A satellite antenna of 0.4 kg stands on an 18 mm post, and this piece spreads the post's load over thin sheet, 1.2 mm at the thinnest, and seals the hole there. The post is 88 mm long, has an M8 thread in its lower end and is pulled down by a screw from under the sheet, through a 9 mm hole, with a sealing washer under the screw's head. A rubber gasket, 1.5 mm thick, lies between foot and sheet and should be squeezed to 1.2 mm however hard the screw is tightened; rough ground may shake the antenna with 5 g, rain must run off, and 40 are wanted a year.

Everything here is round about the screw, so the foot is turned from a slice of aluminium bar and powder coated.

The shaking gives 0.4 kg x 5 g = 20 N, about 130 mm above the sheet: 2.6 N m. On thin sheet that calls for a wide base, so the foot is 100 mm across.

The gasket's squeeze must not depend on the fitter. A land 20 mm across therefore seats metal to metal on the sheet, with the gasket round it in a recess 1.2 mm deep. The screw can then be tightened fully and the post stands on a firm stack. This takes a narrow gasket. One that filled the whole underside would be 40 mm wide, and rubber keeps its volume: to lose 0.3 mm over 7500 mm² it would have to push 2250 mm³ out sideways against friction. A tight M8 gives some 15 kN, only 2 N/mm² there, so the rubber would stay near 1.5 mm and the sheet would bow up to the land. The recess therefore ends at 36 mm across, and from there out to the rim the underside is level with the land, so that the wide base bears on the sheet itself. A rubber ring 22 x 30 mm, 1.5 mm thick, is asked of the gasket's designer. Squeezed, it spreads from 4 to 5 mm wide in a recess of 8 mm, and it takes about 1 kN. Even if the foot bore on the land alone and tipped about its edge, the shaking would pull the screw with only 2.6 / 0.01 = 260 N, far less than an M8 holds.

The top is 13.2 mm above the sheet with a flat 36 mm across for the post. From there it falls to 10.2 mm near the rim, so water runs away from the screw hole. The bore is 8.5 mm.

CAD program (FreeCAD, mm):

```python
"""Antenna foot."""

import FreeCAD as App
import Part
from FreeCAD import Vector

GASKET_GAP = 1.2
FOOT_D = 100
FOOT_H = 12  # above the floor of the gasket's recess
FOOT_BORE = 8.5
FOOT_LAND_D = 20  # the foot seats on its land, inside the gasket
FOOT_RECESS_D = 36  # and on its base from here out; the narrow gasket has room to spread between them


def half_section(points):
    """Half section about Z through (radius, z) or (radius, z, chamfer)."""
    corners, cut = [Vector(p[0], 0, p[1]) for p in points], []
    for k, corner in enumerate(corners):
        if len(points[k]) > 2:
            for side in (corners[k - 1], corners[(k + 1) % len(corners)]):
                cut.append(corner + (side - corner).normalize() * points[k][2])
        else:
            cut.append(corner)
    return Part.Face(Part.makePolygon(cut + [cut[0]]))


piece = half_section([(FOOT_BORE / 2, -GASKET_GAP), (FOOT_LAND_D / 2, -GASKET_GAP), (FOOT_LAND_D / 2, 0), (FOOT_RECESS_D / 2, 0),
                      (FOOT_RECESS_D / 2, -GASKET_GAP), (FOOT_D / 2, -GASKET_GAP, 0.5),
                      (FOOT_D / 2, 7), (FOOT_D / 2 - 3, 9), (18, FOOT_H), (FOOT_BORE / 2, FOOT_H)]).revolve(Vector(0, 0, 0), Vector(0, 0, 1), 360)

result = piece
Part.show(result)
```
